- Keeps a stepper motor's coils off the stator steel. One is pushed in from each end of a 35 mm stack, which is held to 0.25 mm either way; 24,000 a year in all.
- Datum: the stack's end face and the shaft's axis.
- Steel: eight poles 6 mm wide; octagonal slot floor 24 mm from the axis; backs of the pole shoes at 18.4 mm; slot mouths 1.7 mm wide.
- Coils: 32 turns of 0.54 mm wire on each pole, wound in place through the slot mouths. The end turns stand up to 4.6 mm off the steel and must not slip inward or outward.
- At one end a 1 mm circuit board lies 7 mm off the steel. Its corners have half-round notches 1.7 mm wide, open to the outside and centred on radius 25.9 at 22.5, 67.5, 112.5 and 157.5°.
- Castings leave 25.5 mm from the axis at the flats, 24.8 mm on the diagonals beside the tie screws, and 9.5 mm of depth.
- Winding temperature up to about 110 °C.

Glass-filled PA6 stands the winding's heat and flows into thin walls, so I mould the liners of all eight slots as one piece. The core forms the slots from the end-turn side, and the cavity stands where the poles will be.

The liner is 0.9 mm thick with 0.1 mm of play to the steel, and drafts 0.6°. It reaches 17.3 mm into the stack; two of them leave 0.4 mm between their tips, and 0.15 mm in the shortest stack, so they can't meet before they seat as long as each is moulded no more than 0.07 mm over length. The slot mouths stay open for the wire, but draft narrows the liner's slit from 2 mm at the rim to 1.49 mm at the tip. The winding needle must clear that, not the steel's 1.7 mm.

Over each pole's end is a 1 mm bed for the end turns. Inner and outer walls 7 mm high hold the turns in place and overtop their 4.6 mm. Four posts on the outer wall carry 1.3 mm pegs that locate the board, with 0.2 mm of play all round.

The part in build123d (millimetres):

```python
"""Slot insulator."""

import math
from build123d import *

CORE_DRAFT = 2  # taper of the board's pegs
POLES = 8
YOKE, POLE_W = 24, 6  # axis to the slots' floor; a pole's width
SHOE = 18.4
SLOT_MOUTH = 1.7
LINER_T, LINER_L, LINER_PLAY, MOULD_DRAFT = 0.9, 17.3, 0.1, 0.6
BED_T, RIM_H, RIM_LAP = 1, 7, 0.25  # under the end turns; the walls beside them
POST_R = 25.9
POST_D = 2.2
PEG_D = 1.3
PEG_H = 1.2
POST_ANGLES = (22.5, 67.5, 112.5, 157.5)
COIL_OUT = 22.8


def polar(radius, angle):
    return radius * math.cos(math.radians(angle)), radius * math.sin(math.radians(angle))


def turned(points, angle):
    """Corners (x, y) or (x, y, radius), turned about the axis."""
    c, s = polar(1, angle)
    return [(x * c - y * s, x * s + y * c, *rest) for x, y, *rest in points]


def around(points, count):
    return [p for k in range(count) for p in turned(points, 360 * k / count)]


def both_sides(points):
    """Corners above the x axis, led in by their mirror image."""
    return [(x, -y, *rest) for x, y, *rest in reversed(points)] + points


def slope(height, angle):
    return height * math.tan(math.radians(angle))


def outline(points):
    """A face through corners (x, y) or (x, y, radius), given anticlockwise."""
    with BuildSketch() as face:
        Polygon(*[p[:2] for p in points], align=None)
        for radius in sorted({p[2] for p in points if len(p) > 2}):
            spots = [p[:2] for p in points if p[2:] == (radius,)]
            fillet([v for v in face.vertices() if any(math.dist(s, (v.X, v.Y)) < 1e-4 for s in spots)], radius)
    return face.sketch


def drafted(sketch, start, end, angle, floor_r=0):
    """The sketch at z = start, drawn to z = end and narrowing on its way; floor_r rounds the far edges."""
    with BuildPart() as body:
        way = 1 if end > start else -1
        extrude(sketch.moved(Location((0, 0, start))), amount=abs(end - start), dir=(0, 0, way))
        draft(body.faces() - body.faces().filter_by(Plane.XY), Plane((0, 0, start), z_dir=(0, 0, way)), angle)
        if floor_r:
            fillet(body.edges().filter_by_position(Axis.Z, end - 1e-3, end + 1e-3).filter_by(Plane.XY), floor_r)
    return body.part


def revolved(points):
    """A ring or shaft from its half section, as corners (diameter, z) or (diameter, z, radius)."""
    with BuildPart() as body:
        with BuildSketch(Plane.XZ):
            add(outline([(d / 2, *rest) for d, *rest in points]))
        revolve(axis=Axis.Z)
    return body.part


def cone(d, start, end, angle):
    """A round of diameter d at z = start that narrows toward z = end."""
    return revolved([(0, start), (d, start), (d - 2 * slope(abs(end - start), angle), end), (0, end)])


def octagon(flat):
    return outline(around([(flat, slope(flat, 180 / POLES))], POLES))


def octagon_ring(inner, outer, start, end):
    """A ring between two octagons that thins from z = start to z = end."""
    with BuildPart() as ring:
        add(drafted(octagon(outer), start, end, MOULD_DRAFT))
        add(drafted(octagon(inner + slope(abs(end - start), MOULD_DRAFT)), end, start, MOULD_DRAFT), mode=Mode.SUBTRACT)
    return ring.part


def radial_bar(width, inner, outer, start, end):
    """A bar along +x, of that width at z = start, that thins toward z = end."""
    return drafted(outline(both_sides([(outer, width / 2), (inner, width / 2)])), start, end, MOULD_DRAFT)


def winding_room():
    """Slots, slot mouths and the troughs of the end turns."""
    wall, back, tip = LINER_PLAY + LINER_T, slope(RIM_H, MOULD_DRAFT), -LINER_L
    with BuildPart() as room:
        add(octagon_ring(SHOE + wall - back, YOKE - wall + back, RIM_H, tip))
        with PolarLocations(0, POLES):
            add(radial_bar(POLE_W + 2 * wall + 2 * slope(LINER_L, MOULD_DRAFT), SHOE, YOKE, tip, BED_T), mode=Mode.SUBTRACT)
        with PolarLocations(0, POLES, start_angle=180 / POLES):
            add(radial_bar(SLOT_MOUTH + 0.3, SHOE, COIL_OUT, RIM_H, tip))
    return room.part


with BuildPart() as insulator:
    add(octagon_ring(SHOE + LINER_PLAY, YOKE - LINER_PLAY, 0, -LINER_L))
    with PolarLocations(0, POLES):
        add(radial_bar(POLE_W + 2 * LINER_PLAY + 2 * slope(LINER_L, MOULD_DRAFT), SHOE - 1, YOKE + 1, -LINER_L, 0), mode=Mode.SUBTRACT)
    add(octagon_ring(SHOE - RIM_LAP, YOKE + RIM_LAP, 0, RIM_H))
    with Locations(*[polar(POST_R, a) for a in POST_ANGLES]):
        add(cone(POST_D, 0, RIM_H, MOULD_DRAFT))
        add(cone(PEG_D, RIM_H, RIM_H + PEG_H, CORE_DRAFT))
    add(winding_room(), mode=Mode.SUBTRACT)

result = insulator.part
```
